Please design the plate that ties a small quadcopter together. Origin at the rotor centre, y toward the tail, mm.

Under it hang four motors at (±46.3, ±38.2), each with four M2 threads on a 9 mm circle, turned 45° to the line from the origin. Each pushes up with 3.4 N, and its propeller tip may not wander more than a few tenths in a 1.8 gap. Whatever holds them lies in the propellers' intake.

Other M2 screws:
- flight board: a 25.5 square turned 45° about (0, 5.5), with nothing proud on top, where the battery lies
- strap rails, one a side, each pulled up with 60 N: (±18.1, −6.5) and (±18.1, 29.5)
- guard: (±25.4, 0) and (±10, 49.5), with 2.1 pegs, 1.7 high, at (±12.9, 27)
- camera cage: (±12.3, −22)

The cage, 19.5 wide, passes down through the plate's level from the nose back to y −17. A 10.2 × 5.2 power socket stands up through it at (0, 49.5). Yearly need: 20,000, at a keen price.

The arms decide this part. With about 30 mm free, 3.4 N makes 102 N mm at the root. An arm 11.4 mm wide there and 2 mm thick has 7.6 mm³, so the stress is only 13 N/mm²; the tip rises about 0.1 mm, well inside the gap. Each arm narrows to about 9.2 mm where it meets the motor's pad, to leave the intake open.

Carbon laminate would save about 10 g but costs more, so I take 7075-T6 sheet. It is flat all over, so routing gives the outline, holes and openings from one side; then it is tumbled and anodised black.

The flight board's four holes are countersunk 4.5 mm, which sinks the heads flush with the top. A notch 19.8 mm wide, back to y −15.9, clears the cage. The large hexagonal opening saves about 1.5 g; the straps' pull still bends the plate there to less than 80 N/mm², against about 500 at yield. Where the arms leave the body at the sides, the corners have 5 mm radii to spread the stress.

CAD program (FreeCAD, mm):

```python
"""Main plate."""

import FreeCAD as App
import Part
from FreeCAD import Vector
from math import atan2, cos, degrees, hypot, pi, radians, sin, sqrt

WHEELBASE, ARM_ANGLE = 120, 39.5
ROTOR_X, ROTOR_Y = WHEELBASE / 2 * cos(radians(ARM_ANGLE)), WHEELBASE / 2 * sin(radians(ARM_ANGLE))
ROTORS = {"front left": (1, -1), "front right": (-1, -1), "rear right": (-1, 1), "rear left": (1, 1)}
SIDES = (1, -1)
M2_CLEAR = 2.2
SUNK_M2_D = 4.5
PLATE_T = 2
MOTOR_PCD, MOTOR_RELIEF, LOBE_R = 9, 4.8, 2.5  # 1404 motor base: four M2 on a 9 mm circle
ARM_TIP_W, ARM_ROOT_W, ARM_L = 8.6, 12, 36
STACK_PITCH, STACK_Y = 25.5, 5.5  # 25.5 x 25.5 M2 flight board pattern, turned 45 degrees
STACK_R = STACK_PITCH / sqrt(2)
NOTCH_X, NOTCH_Y, TAIL_X, TAIL_END = 9.9, -15.9, 12.8, 54.6
HATCHES, HEXAGON_FILLET = ((STACK_Y, 10), (37, 3.5)), 1.6  # y and radius
TIE_SLOTS, TIE_SLOT_L, TIE_SLOT_W = ((17, -15.2), (14.6, -10.2)), 5.2, 1.8
SIDE_POST = (25.4, 0)
TAIL_BOSS = (10, 49.5)
CAGE_FOOT = (12.3, -22)
PEG = (12.9, 27)
BAY_X = 28.4
RAIL_X = 18.1
RAIL_Y = 11.5
RAIL_PITCH = 36
XT30_W = 10.2
XT30_T = 5.2
XT30_Y = TAIL_BOSS[1]
Z = Vector(0, 0, 1)


def both(half):
    """A closed outline from its +x half."""
    return [*half, *[(-x, y) for x, y in reversed(half) if x]]


def pair(spot):
    return [(s * spot[0], spot[1]) for s in SIDES]


def upright(shape):
    """The edges that run through the thickness of the sheet."""
    return [e for e in shape.Edges if e.BoundBox.ZLength > PLATE_T / 2]


def distance(edge, spot):
    return hypot(edge.CenterOfMass.x - spot[0], edge.CenterOfMass.y - spot[1])


def nearest(shape, spots):
    """For each spot, the upright edge that lies closest to it."""
    return [min(upright(shape), key=lambda e: distance(e, spot)) for spot in spots]


def outline(points, radius=0):
    """A piece of sheet with the given corners."""
    wire = Part.makePolygon([Vector(x, y, 0) for x, y in [*points, points[0]]])
    sheet = Part.Face(wire).extrude(Z * PLATE_T)
    if radius:
        sheet = sheet.makeFillet(radius, upright(sheet))
    return sheet


def disc(radius, x, y):
    return Part.makeCylinder(radius, PLATE_T, Vector(x, y, 0))


def slot(length, width):
    a, r = (length - width) / 2, width / 2
    wire = Part.Wire([
        Part.LineSegment(Vector(-a, -r, 0), Vector(a, -r, 0)).toShape(),
        Part.Arc(Vector(a, -r, 0), Vector(a + r, 0, 0), Vector(a, r, 0)).toShape(),
        Part.LineSegment(Vector(a, r, 0), Vector(-a, r, 0)).toShape(),
        Part.Arc(Vector(-a, r, 0), Vector(-a - r, 0, 0), Vector(-a, -r, 0)).toShape(),
    ])
    return Part.Face(wire).extrude(Z * PLATE_T)


ROTOR_SPOTS = [(sx * ROTOR_X, sy * ROTOR_Y) for sx, sy in ROTORS.values()]
STACK_SPOTS = [(STACK_R, STACK_Y), (0, STACK_Y + STACK_R), (-STACK_R, STACK_Y), (0, STACK_Y - STACK_R)]
RAIL_SPOTS = [(sx * RAIL_X, RAIL_Y + sy * RAIL_PITCH / 2) for sx in SIDES for sy in SIDES]
ARMS = [App.Placement(Vector(x, y, 0), App.Rotation(Z, degrees(atan2(y, x)))) for x, y in ROTOR_SPOTS]  # at each rotor, x pointing outward
BOLT_ANGLES = (45, 135, 225, 315)
MOTOR_BOLTS = [arm.multVec(Vector(MOTOR_PCD / 2 * cos(radians(a)), MOTOR_PCD / 2 * sin(radians(a)), 0)) for arm in ARMS for a in BOLT_ANGLES]


def plate_plan():
    body = [(NOTCH_X, NOTCH_Y), (NOTCH_X, -25.5), (15.5, -25.5), (21, -23), (25.2, -15), (25.2, -7.6), (BAY_X, -3.4), (BAY_X, 3.4), (25.2, 7.6), (25.2, 15),
            (21.2, 24), (21.2, 31), (19, 32.6), (TAIL_X, 33.6), (TAIL_X, TAIL_END - 1.6), (TAIL_X - 1.6, TAIL_END)]
    arm = outline([(-ARM_L, -ARM_ROOT_W / 2), (0, -ARM_TIP_W / 2), (MOTOR_PCD / 2 + 0.4, -2.5), (MOTOR_PCD / 2 + 0.4, 2.5), (0, ARM_TIP_W / 2), (-ARM_L, ARM_ROOT_W / 2)])
    pad_w = MOTOR_PCD + 0.8
    pad = Part.makeBox(pad_w, pad_w, PLATE_T, Vector(-pad_w / 2, -pad_w / 2, 0))
    # the seams of the lobes point to the middle of the pad
    lobes = [disc(LOBE_R, -MOTOR_PCD / 2, 0).rotated(Vector(0, 0, 0), Z, a) for a in BOLT_ANGLES]
    arm = arm.multiFuse([pad, *lobes]).removeSplitter()

    plan = outline(both(body)).multiFuse([arm.transformed(place.toMatrix()) for place in ARMS]).removeSplitter()
    on_pad = lambda e: min(distance(e, spot) for spot in ROTOR_SPOTS) < MOTOR_PCD
    plan = plan.makeFillet(2, [e for e in upright(plan) if on_pad(e)])
    armpits = [*pair((25.2, -13.2)), *pair((25.2, 13.2))]
    in_armpit = lambda e: min(distance(e, spot) for spot in armpits) < 1
    plan = plan.makeFillet(1.6, [e for e in upright(plan) if not on_pad(e) and not in_armpit(e)])
    return plan.makeFillet(5, nearest(plan, armpits))


PLATE_HOLES = [*STACK_SPOTS, *RAIL_SPOTS, *pair(SIDE_POST), *pair(TAIL_BOSS), *pair(CAGE_FOOT), *pair(PEG), *[(p.x, p.y) for p in MOTOR_BOLTS]]


def make_main_plate():
    """Routed from 2 mm sheet. An arm gives 0.1 mm under a rotor's full thrust, and rings at about 250 Hz."""
    holes = [disc(MOTOR_RELIEF / 2, x, y) for x, y in ROTOR_SPOTS]
    holes += [disc(M2_CLEAR / 2, x, y) for x, y in PLATE_HOLES]
    for y, r in HATCHES:
        holes.append(outline(hexagon_corners(r), HEXAGON_FILLET).translated(Vector(0, y, 0)))
    for s in SIDES:
        for x, y in TIE_SLOTS:
            tie = slot(TIE_SLOT_L, TIE_SLOT_W).rotated(Vector(0, 0, 0), Z, -s * 30)
            holes.append(tie.translated(Vector(s * x, y, 0)))
    w, t = (XT30_W + 0.6) / 2, (XT30_T + 0.6) / 2
    holes.append(outline([(-w, XT30_Y - t), (w, XT30_Y - t), (w, XT30_Y + t), (-w, XT30_Y + t)], 1))
    plate = plate_plan().cut(holes)
    # heads flush under the pack
    sinks = [Part.makeCone(SUNK_M2_D / 2, 0, SUNK_M2_D / 2, Vector(x, y, PLATE_T), Vector(0, 0, -1)) for x, y in STACK_SPOTS]
    return plate.cut(sinks)


def hexagon_corners(r):
    return [(r * sin(k * pi / 3), r * cos(k * pi / 3)) for k in range(6)]


result = make_main_plate()
Part.show(result)
```
